Two toothed discs on a common hub drive the link track of a small robot. This is the outer one, which receives the torque.

- Track: hinge pitch 9.2 mm, 17 links to a full turn. Hinge knuckles of 1.5 mm radius ride on the disc's rim. Each link is 2 mm thick, centred on the pins, with a window 4.2 mm long and 3 mm wide for a tooth.
- Hub: its end face carries the disc. Two opposite dogs on it, 3 wide and 1.6 mm high, reach a diameter of 9. An M6 screw with a 10 mm head clamps the disc.
- Partner disc: joined through three M3 spacers on a 26 mm circle, 4.7 across flats. The teeth of both must line up.
- Load: 1.0 N m, or 40 N of track pull, at worst on one tooth.
- Dry, dusty floors indoors.
- Needed: 4,000 a year.

Seventeen links of 9.2 mm put the pins on a radius of 25.03 mm. Taking off the 1.5 mm knuckle gives the rim: 47 mm diameter.

The disc is laser-cut from 2 mm 5052-H32, tumbled and anodised. That thickness leaves 0.5 mm on each side in the link's window. Teeth are 3.7 mm wide at the root and reach 53 mm diameter, with tips rounded to 1.5 mm so they enter the windows freely. If one tooth takes the whole 40 N about 2 mm above its root, the bending stress is 80 / 4.56 mm³ = 18 MPa.

The centre hole is 6.4 mm for the screw, with two notches 3.3 mm wide for the dogs. They end at a diameter of 9.3 mm, under the screw's head. Three windows lighten the disc and leave a 5 mm rim on a triangle, whose corners hold the spacer screws. A 2 mm hole takes a pin that lines up both discs' teeth while those screws are tightened.

The part in CadQuery (millimetres):

```python
"""Outer sprocket disc."""

import math
import cadquery as cq

SHEET = 2                           # the disc's thickness
M3_CLEAR = 3.4
TEETH, SPOKES = 17, 3
WHEEL_D = 47                        # the rim, at the root of the teeth
TOOTH_TIP_D, TOOTH_ROOT_W, TOOTH_TIP_R, TOOTH_FILLET = 53, 3.7, 1.5, 0.7
SPROCKET_PCD, SPROCKET_WINDOW_R, SPROCKET_CHORD, SPROCKET_CORNER = 26, 18.5, 10, 2
PHASE_HOLE, PHASE_R = 2, 19.5       # a 2 mm pin through both discs lines up their teeth while the screws are tightened
HUB_D = 13
DOG_D = 9
DOG_W = 3
DISC_PLAY = 0.3                     # of the laser-cut discs on hub and dogs
M6_CLEAR = 6.4


def polar(radius, degrees):
    return radius * math.cos(math.radians(degrees)), radius * math.sin(math.radians(degrees))


def tangent(point, centre, radius):
    """Where a straight line from the point touches the circle, on its clockwise side."""
    dx, dy = point[0] - centre[0], point[1] - centre[1]
    x, y = polar(radius, math.degrees(math.atan2(dy, dx) - math.acos(radius / math.hypot(dx, dy))))
    return centre[0] + x, centre[1] + y


def sprocket_blank():
    """What both sprocket discs share: teeth, windows, screw holes and the phase hole."""
    root = (math.sqrt(WHEEL_D ** 2 - TOOTH_ROOT_W ** 2) / 2, TOOTH_ROOT_W / 2)
    flank = tangent(root, (TOOTH_TIP_D / 2 - TOOTH_TIP_R, 0), TOOTH_TIP_R)
    tooth = (
        cq.Workplane("XY")
        .moveTo(*flank)
        .lineTo(*root)
        .lineTo(0, 0)
        .lineTo(root[0], -root[1])
        .lineTo(flank[0], -flank[1])
        .threePointArc((TOOTH_TIP_D / 2, 0), flank)
        .close()
        .extrude(SHEET)
    )
    half_chord = math.sqrt(SPROCKET_WINDOW_R ** 2 - SPROCKET_CHORD ** 2)
    window = (
        cq.Workplane("XY")
        .moveTo(SPROCKET_CHORD, -half_chord)
        .threePointArc((SPROCKET_WINDOW_R, 0), (SPROCKET_CHORD, half_chord))
        .close()
        .extrude(SHEET)
        .edges("|Z")
        .fillet(SPROCKET_CORNER)
    )
    blank = cq.Workplane("XY").circle(WHEEL_D / 2).extrude(SHEET)
    for i in range(TEETH):
        blank = blank.union(tooth.rotate((0, 0, 0), (0, 0, 1), i * 360 / TEETH))
    blank = (
        blank.edges("|Z")
        .filter(lambda e: math.hypot(e.Center().x, e.Center().y) < WHEEL_D / 2 + TOOTH_FILLET)
        .fillet(TOOTH_FILLET)
    )
    for i in range(SPOKES):
        blank = blank.cut(window.rotate((0, 0, 0), (0, 0, 1), (i + 0.5) * 360 / SPOKES))
    screws = (
        cq.Workplane("XY")
        .polarArray(SPROCKET_PCD / 2, 0, 360, SPOKES)
        .circle(M3_CLEAR / 2)
        .extrude(SHEET)
    )
    phase = cq.Workplane("XY").center(PHASE_R, 0).circle(PHASE_HOLE / 2).extrude(SHEET)
    return blank.cut(screws).cut(phase)


# the M6 screw's hole, with a notch for each of the hub's dogs
bore = (
    cq.Workplane("XY")
    .circle((DOG_D + DISC_PLAY) / 2)
    .extrude(SHEET)
    .intersect(cq.Workplane("XY").rect(DOG_W + DISC_PLAY, HUB_D).extrude(SHEET))
    .union(cq.Workplane("XY").circle(M6_CLEAR / 2).extrude(SHEET))
)

disc = sprocket_blank().cut(bore)

result = disc
```
